Behind the motor of a robot joint we need a support for two encoder readers, a circuit board and the posts that the joint's cap is screwed to.

Use the joint axis as datum, with x toward the side port and z toward the cap. The support sits on the motor housing's rim, 80 to 94 mm across, with four M2.5 screws (40°, 140°, 220°, 320°) and two 2.5 mm pins (60°, 300°) on an 87 mm circle. A 51 mm encoder ring spins in the middle.

The readers stand at y = ±29.5 mm, with M2 screws at x = ±6 and 2 mm pegs 4 mm further out. M3 studs, 4 mm long, for board and posts go at (20, ±26) and (−20, ±36). A 10 × 38 mm heat block sits at x = −31.5 with two M3 screws at y = ±9 mm.

Leads pass at 90° and 180°. The brake ends 0.5 mm below the support. Its three M3 screw heads stand higher, on a 72 mm circle at 30°, 150° and 270°. A cable bundle must be held at x = 47.5 and go in sideways.

Everything here lies in one plane, so a flat plate does it: 4 mm 5052 aluminium, laser cut. The thickness takes the full length of the M3 studs, and the metal leads the block's heat to the motor housing.

Laser-cut holes are not accurate enough for the readers. The holes for the two locating pins and the four pegs are reamed on the mill, 0.02 mm over size, so that the readers keep their place to the encoder ring. The other small holes are drilled or tapped in a jig.

The outline is a 94 mm disc with a 53 mm opening, 1 mm clear of the spinning ring. Two notches in its edge, 20 mm wide, let the leads by, and 6.5 mm holes clear the brake's screw heads. At x = 47.5 an eye with a 10 mm hole takes a grommet, and its 6.5 mm side slit lets the bundle in without unplugging. The heat block's screws are countersunk from below.

The model, in CadQuery:

```python
"""Large carrier plate."""

import math
import cadquery as cq


class Large:
    """Joints 1 and 2."""
    posts = ((20, 26, 37), (-20, 36, 17))  # under the cap's screws: x, +-y, length
    gear_body = 90
    journal = 45
    brake, brake_pcd, window = 80, 72, 20
    grip_x = 47.5


SLEEVE_WALL = 2
BRAKE_ANGLES = (30, 150, 270)
CARRIER_T = 4
CARRIER_ANGLES = (40, 140, 220, 320)
CARRIER_PIN_ANGLES = (60, 300)
CARRIER_PIN = 2.5
GRIP_HOLE = 10
EYE_SLIT = 6.5
READER_PITCH = 12
READER_PEG = (2, -4)
HEAT_BLOCK_X = -31.5
HEAT_SCREWS = (-9, 9)
METRIC = {2.5: (0.45, 2.9, 4.5, 2), 3: (0.5, 3.4, 5.5, 2.5)}
COUNTERBORE = {3: 6}


def polar(r, angle):
    return r * math.cos(math.radians(angle)), r * math.sin(math.radians(angle))


def bolt_circle(d, angles):
    return [polar(d / 2, a) for a in angles]


s = Large
sleeve = s.gear_body + 2 * SLEEVE_WALL
carrier_pcd = (sleeve + s.brake) / 2
columns = [(x, side * y) for x, y, length in s.posts for side in (1, -1)]
reader_y = s.journal / 2 + 7
eye = GRIP_HOLE + 4.5

# ways for the brake's and the motor's leads
windows = (
    cq.Workplane("XY")
    .pushPoints(bolt_circle(s.brake + s.window, (90, 180)))
    .rect(s.window, s.window)
    .extrude(CARRIER_T)
    .edges("|Z")
    .fillet(4)
)

outline = (
    cq.Workplane("XY")
    .circle(sleeve / 2)
    .extrude(CARRIER_T)
    .pushPoints([c for c in columns if c[0] < 0])
    .circle(7)
    .extrude(CARRIER_T)
    # the eye that holds the bus
    .pushPoints([(s.grip_x - 8, 0)])
    .slot2D(2 * 8 + eye, eye)
    .extrude(CARRIER_T)
    .pushPoints([(0, 0)])
    .circle(s.journal / 2 + 4)
    .cutBlind(CARRIER_T)
    .pushPoints([(s.grip_x, 0)])
    .circle(GRIP_HOLE / 2)
    .cutBlind(CARRIER_T)
    # the bus slips in and out along the casting's wall
    .pushPoints([(s.grip_x, sleeve / 4)])
    .rect(EYE_SLIT, sleeve / 2)
    .cutBlind(CARRIER_T)
    .cut(windows)
    # room for the heads of the brake's screws
    .pushPoints(bolt_circle(s.brake_pcd, BRAKE_ANGLES))
    .circle(COUNTERBORE[3] / 2 + 0.25)
    .cutBlind(CARRIER_T)
)

plate = (
    outline.faces(">Z")
    .workplane(origin=(0, 0, 0))
    .pushPoints(columns)
    .hole(3)
    .rarray(READER_PITCH, 2 * reader_y, 2, 2)
    .hole(2)
    # reamed, for the motor housing's two pins and for each reader's two pegs
    .pushPoints(bolt_circle(carrier_pcd, CARRIER_PIN_ANGLES))
    .hole(CARRIER_PIN + 0.02)
    .rarray(READER_PITCH, 2 * (reader_y - READER_PEG[1]), 2, 2)
    .hole(READER_PEG[0] + 0.02)
    .pushPoints(bolt_circle(carrier_pcd, CARRIER_ANGLES))
    .hole(METRIC[2.5][1])
    # the heat block's screws, sunk from below
    .copyWorkplane(cq.Workplane("YX"))
    .pushPoints([(y, HEAT_BLOCK_X) for y in HEAT_SCREWS])
    .cskHole(METRIC[3][1], 2 * 1.12 * 3, 90)
)

result = plate
```
